This is one of the two side plates of the fork that carries a pair of parallel lift arms on top of a column. The plates stand 132 mm apart on a base plate that is 15 mm thick and 250 mm long.

Measure from the lower arm's pivot, x forward and y up. The base's top face is at y = -135. The upper pivot is at (0, 165). At both pivots a 38 mm sleeve passes through the plate. A roof welded between the plates has its top at y = 310. A shelf for the arm's rise stop, also welded between them, reaches back to (-109, -46). A stop block for the lower arm is held by an M8 screw at (64, -115).

At a pivot, one plate may get 12 kN. The fork's root carries up to 2.4 kN·m fore and aft, shared by both plates. The pivots must be parallel to those of the other plate. 40 a year.

Low stress and long welds point to plain S235 plate, laser-cut 15 mm thick. At the pivot, 12 kN on 38 x 15 mm is 21 MPa. At the root, half of 2.4 kN·m on a section 230 mm deep gives about 9 MPa.

The width comes from the shelf. Its rear corner lies 109 mm behind the pivot, so a plate reaching 115 mm each way backs it fully and leaves an edge for the weld. The height runs from the base to the roof's top, 445 mm, with 15 mm radii on the upper corners.

Two tabs, 30 mm wide and 80 mm either side of the pivot line, drop 15 mm into slots in the base. They place the plate before welding without a large fixture.

Welding will still pull the fork, so the two 38 mm bores are finished afterwards, from one drilling through both plates. The block's screw gets a 9 mm clearance hole.

The model, in CadQuery:

```python
"""Near cheek."""

import cadquery as cq

CLEAR = {4: 4.5, 5: 5.5, 6: 6.6, 8: 9, 10: 11, 12: 13.5, 16: 17.5}
FORK_Z = 1925
FORK_BASE_T = 15
CHEEK_T = 15
CHEEK_W = 230
CHEEK_R = 15
FORK_TOP = 2385
CHEEK_Z = FORK_Z + FORK_BASE_T
TAB_W, TAB_X = 30, 80  # the cheeks stand in slots of the base
BUMPER_SCREW = (64, 20)
PIVOT_Z = 2240
PIVOT_SPACING = 165
SPACER_D = 38

LOWER_PIVOT_Z = PIVOT_Z - PIVOT_SPACING
BUMPER_HOLE = (BUMPER_SCREW[0], CHEEK_Z - LOWER_PIVOT_Z + BUMPER_SCREW[1])

low, top = CHEEK_Z - LOWER_PIVOT_Z, FORK_TOP - LOWER_PIVOT_Z
tabs = (
    cq.Workplane("XY")
    .pushPoints([(-TAB_X, low - FORK_BASE_T / 2), (TAB_X, low - FORK_BASE_T / 2)])
    .rect(TAB_W, FORK_BASE_T)
    .extrude(CHEEK_T)
)
plate = (
    cq.Workplane("XY", origin=(0, low, 0))
    .box(CHEEK_W, top - low, CHEEK_T, centered=(True, False, False))
    .edges("|Z and >Y")
    .fillet(CHEEK_R)
    .union(tabs)
    .copyWorkplane(cq.Workplane("XY", origin=(0, 0, CHEEK_T)))
    .pushPoints([(0, 0), (0, PIVOT_SPACING)])
    .hole(SPACER_D)
    .pushPoints([BUMPER_HOLE])
    .hole(CLEAR[8])
)

result = plate
```
